An electronics box stands on two square frame tubes and is held from below by M5 socket-head screws. Each screw passes up through a tube, and tightening it must not crush the tube's walls. Design the insert that prevents this.

The tube is 30 mm high with 3 mm walls, in stainless 304, and has a 14.1 mm hole straight through top and bottom. The box's flat underside rests on the tube's top. Its thread starts there and is 8 mm deep. The screw is 30 mm long, with a head 8.5 mm across and 5 mm high, and pulls about 4 kN.

The tube's underside sets the vehicle's ground clearance, so nothing may stand below it. The insert stays in the tube for good. It works in silt and sea water. Quantity: 160 a year.

A bush as long as the tube is high, 30 mm, takes the screw's pull directly up to the box and keeps it off the tube's walls. It is 14 mm across and made of 304, so it can be welded round both ends and dressed flush.

From below, a counterbore 9 mm across and 6.5 mm deep takes the 5 mm head, which ends 1.5 mm above the underside. The depth also suits the screw: 23.5 mm of it lies in the bush and 6.5 mm enters the box's 8 mm thread.

The rest of the bore is 5.5 mm. Under the head, 4,000 N on 33 mm² is 121 MPa, below the steel's yield. A wall of 2.5 mm remains round the counterbore.

It is drilled and parted from bright bar, then faced and counterbored, with 0.3 mm chamfers to help it into the tube.

The model, in CadQuery:

```python
"""Tube bush. The head of a box bolt sinks into it at z = 0."""

import cadquery as cq

TUBE = 30
BUSH_D = 14  # through a tube wherever a screw enters it, fused round both ends and dressed flush
BUSH_SINK = (9, 6.5)
CLEAR = {3: 3.4, 4: 4.5, 5: 5.5, 6: 6.6, 8: 9, 10: 11}  # clearance holes, ISO 273

bush = (
    cq.Workplane("XY")
    .circle(BUSH_D / 2)
    .extrude(TUBE)
    .edges("%CIRCLE")
    .chamfer(0.3)
    .faces("<Z")
    .workplane()
    .cboreHole(CLEAR[5], *BUSH_SINK)
)

result = bush
```
